When a 136 kg snow plow robot reverses into a wall, this part must touch first, and people also push or tow a dead machine by it, with gloves on or with a strap. Take the rear axle's centre as the datum. The body's flat sides are 280 mm apart over their outer faces and end 145 mm behind the axle. Each side has two M10 weld nuts, one 72 mm behind and 62 mm above the axle, the other 126 mm behind and 10 mm above. The tyres reach 230 mm behind the axle, and switches higher up reach 257 mm. A round flange of 52 mm radius surrounds each axle on the body's side. The drives can press the machine against a wall with 835 N. Fifty a year, used in slush and salt.

A single U of 5 mm S355 does the job: laser cut, bent twice to a 7.5 mm inside radius and powder coated. Its arms lie flat on the body's sides and take two M10 screws each.

The back face stands 275 mm behind the axle, 18 mm beyond the switches and 45 mm beyond the tyres, so a flat wall meets it first, up to about 12° off square. Beyond that a tyre, whose outer edge lies 372 mm from the machine's middle, touches first and still keeps the wall off the switches. The band is 81 mm tall. Its arms are cut off at a slant and stay about 26 mm clear of the axle flanges.

A 120 × 36 mm slot in the back serves as handle and strap eye. Its edges, and the band's top and bottom edges, which fingers and strap also wrap round, are rounded to 1 mm before coating; square, as the laser leaves them, they would chafe gloves and strap and shed the powder. The slot makes the weak section, with 45 mm of height left. Even taken as hinged at the arms, 835 N in the middle gives 835 × 285 / 4 = 59 N m, or 323 MPa with the edges rounded. S355 stands that; S235 would have to rely on the arms' stiffness.

The model, in OpenSCAD:

```openscad
/*
Bumper. Stands further back than the controls and the tyres. Its origin is on the floor in the machine's middle plane, 350 ahead of the rear axle's centre and 230 below it; y points back and z up.
*/

$fn = 96;

PLATE = 5;
WIDE_BEND = 7.5;
CLEAR = 11;  // clearance hole for M10
TUB_X = 140;
// (-y, z) of the two M10 screws in each arm, and of the arm's slanted end
STAY_BOLTS = [[-422, 292], [-476, 240]];
STAY_EAR = [[-407, 307], [-407, 284], [-465, 226]];
BUMPER_Y = 625;
BUMPER_SLOT = [120, 36];  // the slot is a handle and takes a tow strap
EDGE_R = 1;  // spares gloves and strap, and holds the powder
EDGE_STEPS = 4;  // facets in each rounded edge
eps = 0.1;

ear = [for (p = STAY_EAR) [-p[0], p[1]]];
half = TUB_X + PLATE;
high = ear[0][1];
low = ear[2][1];

// Solid through a row of rings with equally many points, each anticlockwise seen from the next.
module loft(rings) {
    n = len(rings[0]);
    last = len(rings) - 1;
    polyhedron(
        points = [for (ring = rings) each ring],
        faces = [
            [for (i = [0 : n - 1]) i],
            [for (i = [n - 1 : -1 : 0]) last * n + i],
            for (k = [0 : last - 1], i = [0 : n - 1])
                let (a = k * n + i, b = k * n + (i + 1) % n)
                each [[a, a + n, b + n], [a, b + n, b]]
        ]
    );
}

// The sheet with rounded edges, bent round the back and into both arms.
module bent_plate() {
    r = WIDE_BEND + PLATE;
    x = half - r;
    y = BUMPER_Y - r;
    steps = $fn / 4;

    // (depth from the outer face, z)
    section = [
        for (c = [
                [PLATE - EDGE_R, high - EDGE_R, 0],
                [EDGE_R, high - EDGE_R, 90],
                [EDGE_R, low + EDGE_R, 180],
                [PLATE - EDGE_R, low + EDGE_R, 270]
            ], i = [0 : EDGE_STEPS])
            let (a = c[2] + 90 * i / EDGE_STEPS)
            [c[0] + EDGE_R * cos(a), c[1] + EDGE_R * sin(a)]
    ];

    // (x, y, angle) along the sheet, about the centres of the bends
    stations = [
        [x, ear[0][0], 0],
        for (i = [0 : steps]) [x, y, 90 * i / steps],
        for (i = [0 : steps]) [-x, y, 90 + 90 * i / steps],
        [-x, ear[0][0], 180]
    ];

    loft([
        for (s = stations) [
            for (p = section)
                [s[0] + (r - p[0]) * cos(s[2]), s[1] + (r - p[0]) * sin(s[2]), p[1]]
        ]
    ]);
}

// Cutter for a slot along x through a plate from z = 0 to h, flared to round the slot's edges.
module slot_cutter(size, h) {
    r = size[1] / 2;
    x = size[0] / 2 - r;
    steps = $fn / 2;

    rim = [
        for (i = [0 : EDGE_STEPS])
            let (a = 90 * i / EDGE_STEPS)
            [r + EDGE_R - EDGE_R * sin(a), EDGE_R - EDGE_R * cos(a)]
    ];

    // (radius of the slot's ends, z)
    levels = [
        [r + EDGE_R, -eps],
        each rim,
        for (i = [EDGE_STEPS : -1 : 0]) [rim[i][0], h - rim[i][1]],
        [r + EDGE_R, h + eps]
    ];

    loft([
        for (l = levels) [
            for (end = [[x, -90], [-x, 90]], i = [0 : steps])
                let (a = end[1] + 180 * i / steps)
                [end[0] + l[0] * cos(a), l[0] * sin(a), l[1]]
        ]
    ]);
}

difference() {
    bent_plate();

    // slanted ends of the arms
    rotate([90, 0, 90])
        linear_extrude(2 * half + 2, center = true)
            polygon([
                ear[1] + [-1, 1],
                [ear[1][0] - 1, low - 1],
                ear[2] + [1, -1]
            ]);

    for (p = STAY_BOLTS)
        translate([0, -p[0], p[1]])
            rotate([0, 90, 0])
                cylinder(d = CLEAR, h = 2 * half + 2, center = true);

    translate([0, BUMPER_Y, (high + low) / 2])
        rotate([90, 0, 0])
            slot_cutter(BUMPER_SLOT, PLATE);
}
```
